- The wooden foot of a small desk stapler. A 0.8 mm steel plate, up to 14 mm wide, is screwed on top and carries the mechanism.
- Positions are from the rear end, on the centre line. The plate covers 8.2 to 79.5 mm.
- Two 2 × 6 mm wood screws, at 13.5 and 37 mm, reach 5.2 mm into the wood.
- A coil spring, 5 mm outside, stands upright at 46.1 mm, its foot 5 mm below the top face.
- At 74.5 mm two pressed bulges hang under the plate, together 10.4 mm across, 2.9 mm along and 1.1 mm deep.
- A hand presses down at 74.5 mm with up to 150 N; the stapler must not tip.
- Room: 95 × 30 mm, 13 mm thick.
- Indoors, dry winters and damp summers.
- 20,000 a year.

Nothing here has to align the mechanism, so wood may move a little and still do the job. I use oiled cherry, 82 × 25 × 9 mm, with the grain lengthwise, routed from a planed blank in two set-ups. The flat underside, its edge broken, reaches 7 mm beyond the press, which keeps the stapler from tipping.

The screws get 1.4 mm pilots, 0.7 of their diameter, so they bite without splitting the wood. At 5.5 mm deep these clear the tips and leave 3.5 mm below. The spring's pocket is 5.5 mm across and 5 mm deep, with 4 mm of wood under it. A round-ended recess, 12.5 × 4 × 1.2 mm, keeps the bulges 0.1 mm off the wood, so the flat of the plate carries the load, at about 1.6 MPa.

Edges are broken 0.5 mm for the hand. The front is bowed 1.8 mm.

The part in FreeCAD (millimetres):

```python
"""Wood base."""

from math import asin, cos, degrees, radians, sin

import FreeCAD as App
import Part
from FreeCAD import Vector


def turned(y, z, angle):
    """A point swung up about the pin."""
    a = radians(angle)
    return y * cos(a) - z * sin(a), y * sin(a) + z * cos(a)


WIRE_W = 0.5
SHEET = 0.8
PIN_Y, PIN_H = 20, 7  # from the rear and the top of the wood base
MAG_TILT = 1.5
BASE_L, BASE_W, BASE_H, BASE_EDGE = 82, 25, 9, 0.5
FRONT_BOW, FRONT_R = 1.8, 1.5
PILOT_D, PILOT_DEPTH = 1.4, 5.5
POCKET_D, POCKET_DEPTH = 5.5, 5  # seat of the jaw spring
RECESS_L, RECESS_W, RECESS_DEPTH = 12.5, 4, 1.2  # under the anvil's pockets
SCREW_YS = (-6.5, 17)
MAG_HALF = 3.1
NOSE = 55
SLIT = 0.65
BOSS_Y = 26
DIP = degrees(asin((PIN_H - SHEET - MAG_HALF) / (NOSE - SLIT)))  # of the magazine when its floor lies on the anvil
ANVIL_Y = turned(NOSE - WIRE_W / 2, -MAG_HALF, -DIP)[0]
JAW_Y = PIN_Y + turned(BOSS_Y, -MAG_HALF, MAG_TILT)[0]


def upright_edges(shape, y):
    """The vertical edges that stand at y."""
    return [
        e for e in shape.Edges
        if all(abs(v.Y - y) < 1e-4 for v in e.Vertexes)
        and abs(e.Vertexes[0].Z - e.Vertexes[-1].Z) > 1e-4
    ]


def level_edges(shape):
    """The edges around the top and the bottom of a plain block."""
    return [e for e in shape.Edges if abs(e.Vertexes[0].Z - e.Vertexes[-1].Z) < 1e-4]


def wood_block(width, rear, front, edge, height):
    """The block: a square rear with broken corners, and a bowed front."""
    x, y = width / 2, front - FRONT_BOW
    sides = Part.makePolygon([Vector(-x, y, 0), Vector(-x, rear, 0), Vector(x, rear, 0), Vector(x, y, 0)])
    bow = Part.Arc(Vector(x, y, 0), Vector(0, front, 0), Vector(-x, y, 0)).toShape()
    block = Part.Face(Part.Wire(sides.Edges + [bow])).extrude(Vector(0, 0, height))
    block = block.makeFillet(FRONT_R, upright_edges(block, y))
    return block.makeChamfer(edge, upright_edges(block, rear))


def drill(y, diameter, depth):
    """A flat-bottomed hole to cut from the top of the base."""
    return Part.makeCylinder(diameter / 2, depth, Vector(0, y, BASE_H - depth))


def slot(y, length, width, depth):
    """A round-ended slot along X to cut from the top of the base."""
    r, z = width / 2, BASE_H - depth
    x = length / 2 - r
    outline = Part.Wire([
        Part.LineSegment(Vector(-x, y - r, z), Vector(x, y - r, z)).toShape(),
        Part.Arc(Vector(x, y - r, z), Vector(x + r, y, z), Vector(x, y + r, z)).toShape(),
        Part.LineSegment(Vector(x, y + r, z), Vector(-x, y + r, z)).toShape(),
        Part.Arc(Vector(-x, y + r, z), Vector(-x - r, y, z), Vector(-x, y - r, z)).toShape(),
    ])
    return Part.Face(outline).extrude(Vector(0, 0, depth))


base = wood_block(BASE_W, 0, BASE_L, BASE_EDGE, BASE_H)
base = base.makeChamfer(BASE_EDGE, level_edges(base))
for y in SCREW_YS:
    base = base.cut(drill(PIN_Y + y, PILOT_D, PILOT_DEPTH))
base = base.cut(drill(JAW_Y, POCKET_D, POCKET_DEPTH))
base = base.cut(slot(PIN_Y + ANVIL_Y, RECESS_L, RECESS_W, RECESS_DEPTH))

result = base
Part.show(result)
```
